Nine leads and tubes, up to 9 mm thick, leave an energy chain on our robot's carriage, and seven go on into a second. Your part holds both chain ends and ties the leads between them.

Datum: the mast's back face, on its centre line; x to the right, y forward, z up. The mast has M5 threads at x 0, z 20 and 50. Chain 1's end, 74 mm wide, lies under a face at z 0: M5 screws at x -25, y -62 and -30. Chain 2 hangs against a face at x 294 that looks toward the mast: M5 screws at z -195, y 54 and 86. It pulls down with about 17 N.

The wall is at y -94. The mast fills x ±73 from y 0 forward, and a slide passes within x ±160 from y 30 on. Indoors, damp. 300 a year.

One chain ends behind the mast and the other beside a moving slide, so the plate has to go round the slide's path. It stays behind the mast until x 150, and only then turns forward to the second chain.

One laser blank of 3 mm 304 with two folds makes it. A flange 62 mm high goes up the mast's back, and a leg 80 mm wide hangs 220 mm down to the second chain's end. The 17 N at x 294 act 144 mm beyond the flange's end. There the flat deck is 74 mm wide: 2.4 N m / 111 mm³ = 22 MPa. At the mast, 17 N x 0.294 m over screws 30 mm apart puts about 170 N of shear on each.

The chain ends get 7 mm holes for M5 rivet nuts, as 3 mm of sheet holds too little thread. Six 6 mm holes between the chains take the cable ties.

The part in build123d (millimetres):

```python
"""Tie plate. Reaches from the mast's back round the slide's way; the origin lies on the mast's centre line, 96 mm behind its back face (so y here is the brief's y + 96), level with the deck's underside."""

import math
from build123d import *

XP = (1, 0, 0)
YN = (0, -1, 0)
UP = (0, 0, 1)
LOW = (Align.CENTER, Align.CENTER, Align.MIN)
SKIN = 2
BEND_R = {1.5: 2, 2: 2, 3: 4, 4: 5, 5: 6.5, 8: 12}  # inside radius on the brake, by thickness
CLEAR = {3: 3.4, 4: 4.5, 5: 5.5, 6: 6.6, 8: 9, 10: 11, 12: 13.5}  # clearance holes
NUT_HOLE = {5: 7, 6: 9, 8: 11}
RAIL_BEAM = (40, 80, 4)
RAIL_Y = SKIN + RAIL_BEAM[0]
VEE_Y = RAIL_Y + 22
WHEEL_GAP = 20
PLATE_T = 12
CARRIAGE_Y = VEE_Y + WHEEL_GAP
LIFT_MAST_Y = CARRIAGE_Y + PLATE_T
SLIDE_RIB_X = 148
CHAIN = (74, 36)
CHAIN_R = 52
CHAIN_SCREWS = [(25, z) for z in (-16, 16)]
CHAIN_OUT = CHAIN_R + CHAIN[1] / 2
CHAIN_AHEAD = 155  # as parked, each chain's fixed end lies so far ahead of its moving end
TRAVEL_CHAIN_X, TRAVEL_CHAIN_Y, LIFT_CHAIN_Y, LIFT_CHAIN_Z = -50, 50, 166, 1405  # the moving ends' pins
CHAIN_TROUGH_Z = 1640
TIE_PLATE_X, TIE_PLATE_Z = SLIDE_RIB_X + PLATE_T / 2 + 2 * CHAIN_OUT, CHAIN_TROUGH_Z + 2 * CHAIN_OUT  # the faces that the chains' ends lie on
TIE_FLANGE, TIE_SCREW_UP = (150, 62), (20, 50)  # the tie plate's flange on the mast: its end and height
TIE_HOLE = 6
TIE_HOLE_Y = (-28, 0, 28)
PLATE_TIE_X = (40, 100)
ARM_T = 3


def facing(point, z=UP, x=None):
    return Location(Plane(origin=point, x_dir=x, z_dir=z))


def boss(points, way, d, length, mode=Mode.ADD):
    with Locations(*[facing(p, way) for p in points]):
        Cylinder(d / 2, length, align=LOW, mode=mode)


def bore(points, way, d, depth):
    boss(points, way, d, depth, Mode.SUBTRACT)


def rounded(points, radii):
    """Lines and arcs along a polyline whose inner corners have these radii."""
    points = [Vector(*p) for p in points]
    edges, last = [], points[0]
    for before, corner, after, r in zip(points, points[1:], points[2:], radii):
        u, v = (before - corner).normalized(), (after - corner).normalized()
        half = math.radians(u.get_angle(v)) / 2
        start, end = corner + u * (r / math.tan(half)), corner + v * (r / math.tan(half))
        edges += [Edge.make_line(last, start), Edge.make_three_point_arc(start, corner + (u + v).normalized() * (r / math.sin(half) - r), end)]
        last = end
    return edges + [Edge.make_line(last, points[-1])]


def folded(points, t):
    """The section of a folded sheet: points follow one face, and the metal lies to their left."""
    points = [Vector(*p) for p in points]
    ways = [(b - a).normalized() for a, b in zip(points, points[1:])]
    lefts = [Vector(-w.Y, w.X) for w in ways]
    other = [p + (a + b) * (t / (1 + a.dot(b))) for p, a, b in zip(points, lefts[:1] + lefts, lefts + lefts[-1:])]
    outside = [a.cross(b).Z > 0 for a, b in zip(ways, ways[1:])]
    near = rounded(points, [BEND_R[t] + t * out for out in outside])
    far = rounded(other, [BEND_R[t] + t * (not out) for out in outside])
    return Face(Wire(near + far + [Edge.make_line(points[k], other[k]) for k in (0, -1)]))


(end, high), half = TIE_FLANGE, CHAIN[0] / 2 + 3
rear, relief, neck, foot = TRAVEL_CHAIN_Y - half, LIFT_MAST_Y - 12, TIE_PLATE_X - 14, LIFT_CHAIN_Z + CHAIN_AHEAD - TIE_PLATE_Z
with BuildPart() as part:
    extrude(Plane.YZ.offset(TRAVEL_CHAIN_X) * folded([(rear, 0), (LIFT_MAST_Y, 0), (LIFT_MAST_Y, high)], ARM_T), amount=end - TRAVEL_CHAIN_X, dir=XP)
    with BuildSketch() as deck:
        Polygon((end, rear), (end + 65, rear), (neck, LIFT_CHAIN_Y - half), (neck, LIFT_CHAIN_Y + half), (neck - 15, LIFT_CHAIN_Y + half), (end + 35, relief), (end, relief), align=None)
        fillet(deck.vertices().filter_by_position(Axis.X, end + 1, neck - 1), 12)
    extrude(amount=ARM_T)
    extrude(Plane.XZ.offset(-LIFT_CHAIN_Y) * folded([(neck, 0), (TIE_PLATE_X, 0), (TIE_PLATE_X, foot)], ARM_T), amount=half, both=True)
    bore([(0, LIFT_MAST_Y, z) for z in TIE_SCREW_UP], YN, CLEAR[5], ARM_T)
    bore([(TRAVEL_CHAIN_X + x, TRAVEL_CHAIN_Y + y, 0) for x, y in CHAIN_SCREWS], UP, NUT_HOLE[5], ARM_T)
    bore([(TIE_PLATE_X, LIFT_CHAIN_Y + y, foot + z) for z, y in CHAIN_SCREWS], XP, NUT_HOLE[5], ARM_T)
    bore([(x, TRAVEL_CHAIN_Y + y, 0) for x in PLATE_TIE_X for y in TIE_HOLE_Y], UP, TIE_HOLE, ARM_T)

result = part.part
```
